- Covers the place where a 200 V power lead enters a motor frame, to IP54.
- Datums: height from the frame's flat pad; distance along the shaft from the mounting face. The pad runs from 37.5 to 63 mm and is 29 mm wide.
- Gasket: 1.1 mm wide, 0.25 mm proud, on a rounded rectangle of 22.4 x 25.4 mm centred at 50.3 mm, with a ring of radius 2.4 mm round each screw.
- Screws: M2 x 14 at 49 mm, 9.7 mm either side, 3 mm of thread in the frame.
- Lead: toward the mounting face, axis 5.1 mm high. Its grommet needs an 8.2 mm hole in a wall of at most 2.3 mm. A pull on the lead comes on that wall, through the grommet's rim; the cradle takes push and twist.
- Inside: cable cradle 6 mm high, earth screw 5.9 mm, slack cores 7.5 mm, flange of the lead's crimp sleeve 9.7 mm, the grommet's soft rim 9.8 mm.
- A rubber bush at 58.3 mm, rim 9.8 x 4.4 mm and 0.9 mm thick, must be kept in its window.
- Height available: 19 mm. 30,000 a year.

This is a lid with a cable hole. Besides the seal's pressure it carries a pull on the lead, which goes from the front wall to the two screws. It is moulded in flame-retardant PBT-GF30, since live cores lie inside.

The block is 25 x 28 mm and 11.5 mm high. Walls of 2.2 mm cover the gasket's 1.1 mm band with margin on both sides. The roof is 1.6 mm, which leaves 9.9 mm inside, 0.2 mm clear of the crimp sleeve's flange.

The screws pass through two columns, 6 mm across, that stand on the gasket's rings. Their heads sit 11 mm up, so a 14 mm screw reaches 3 mm into the frame.

Three ribs on the rear wall deal with the bush. The outer two straddle its rim with 0.1 mm to spare on each side and place the block; the middle one stops 0.9 mm above the pad and holds the rim down.

The outside has 1° of draft. Only the grommet's hole needs a side pin in the mould.

The part in FreeCAD (millimetres):

```python
"""Power outlet. Block over the frame's window; the lead leaves it toward the flange. Its x runs to the rear from 50.3 mm behind the mounting face, its z outward from the pad."""

import math

import FreeCAD as App
import Part
from FreeCAD import Vector

WINDOW_L = 9
M2_CLEAR = 2.4
GROMMET_HOLE = 8.2
OUTLET_Z, OUTLET_L, OUTLET_W, OUTLET_H, OUTLET_R, OUTLET_DRAFT = 50.3, 25, 28, 11.5, 2.5, 1
OUTLET_WALL, OUTLET_ROOF, OUTLET_LEAD_H, OUTLET_SEAT_H = 2.2, 1.6, 5.1, 11
OUTLET_SCREW_Y = 9.7
OUTLET_SCREW_Z = 49
COLUMN_D = 6
OUTLET_COLUMNS = [(OUTLET_SCREW_Z - OUTLET_Z, side * OUTLET_SCREW_Y) for side in (-1, 1)]
BUSH_RIM = 0.4
BUSH_RIM_T = 0.9
RIB_T = 1


def rounded_rectangle(length, width, radius, z):
    """A closed wire centred on the z axis."""
    x, y = length / 2, width / 2
    a, b = x - radius, y - radius
    k = radius * math.sqrt(0.5)
    return Part.Wire([
        Part.LineSegment(Vector(-a, -y, z), Vector(a, -y, z)).toShape(),
        Part.Arc(Vector(a, -y, z), Vector(a + k, -b - k, z), Vector(x, -b, z)).toShape(),
        Part.LineSegment(Vector(x, -b, z), Vector(x, b, z)).toShape(),
        Part.Arc(Vector(x, b, z), Vector(a + k, b + k, z), Vector(a, y, z)).toShape(),
        Part.LineSegment(Vector(a, y, z), Vector(-a, y, z)).toShape(),
        Part.Arc(Vector(-a, y, z), Vector(-a - k, b + k, z), Vector(-x, b, z)).toShape(),
        Part.LineSegment(Vector(-x, b, z), Vector(-x, -b, z)).toShape(),
        Part.Arc(Vector(-x, -b, z), Vector(-a - k, -b - k, z), Vector(-a, -y, z)).toShape(),
    ])


def drafted_block(length, width, radius, height, top_fillet):
    """A rounded block that narrows upward by the draft, its top edge filleted."""
    inset = height * math.tan(math.radians(OUTLET_DRAFT))
    block = Part.makeLoft([
        rounded_rectangle(length, width, radius, 0),
        rounded_rectangle(length - 2 * inset, width - 2 * inset, radius - inset, height),
    ], True, True)
    return block.makeFillet(top_fillet, [e for e in block.Edges if e.CenterOfMass.z > height - 0.01])


def rectangle(x0, x1, y0, y1, z):
    """A closed rectangular wire at height z."""
    return Part.makePolygon([
        Vector(x0, y0, z), Vector(x1, y0, z), Vector(x1, y1, z), Vector(x0, y1, z), Vector(x0, y0, z),
    ])


def outlet_room():
    """The chamber of the power outlet."""
    return drafted_block(OUTLET_L - 2 * OUTLET_WALL, OUTLET_W - 2 * OUTLET_WALL, 1, OUTLET_H - OUTLET_ROOF, 0.6)


wall, flank = OUTLET_L / 2 - OUTLET_WALL, WINDOW_L / 2 + BUSH_RIM + RIB_T / 2
outlet = drafted_block(OUTLET_L, OUTLET_W, OUTLET_R, OUTLET_H, 1)
outlet = outlet.cut(outlet_room())

inner = []
height = OUTLET_H - 1.2
for x, y in OUTLET_COLUMNS:
    spread = height * math.tan(math.radians(0.6))
    inner.append(Part.makeCone(COLUMN_D / 2, COLUMN_D / 2 + spread, height, Vector(x, y, 0)))
for y, reach, foot in ((-flank, 2.8, 0.2), (0, 1, BUSH_RIM_T), (flank, 2.8, 0.2)):  # two ribs locate the block on the bush, the middle one holds it down
    spread = (height - foot) * math.tan(math.radians(0.6))
    x0, x1, half = wall - reach, wall + 0.5, (RIB_T - 0.2) / 2
    inner.append(Part.makeLoft([
        rectangle(x0, x1, y - half, y + half, foot),
        rectangle(x0 - spread, x1 + spread, y - half - spread, y + half + spread, height),
    ], True, True))
outlet = outlet.multiFuse(inner).removeSplitter()

for x, y in OUTLET_COLUMNS:
    outlet = outlet.cut(Part.makeCone(M2_CLEAR / 2 + 0.05, M2_CLEAR / 2 - 0.07, OUTLET_SEAT_H, Vector(x, y, 0)))
    outlet = outlet.cut(Part.makeCylinder(2.3, 1, Vector(x, y, OUTLET_SEAT_H)))
outlet = outlet.cut(Part.makeCylinder(GROMMET_HOLE / 2, OUTLET_WALL + 1, Vector(-OUTLET_L / 2, 0, OUTLET_LEAD_H), Vector(1, 0, 0)))

result = outlet
Part.show(result)
```
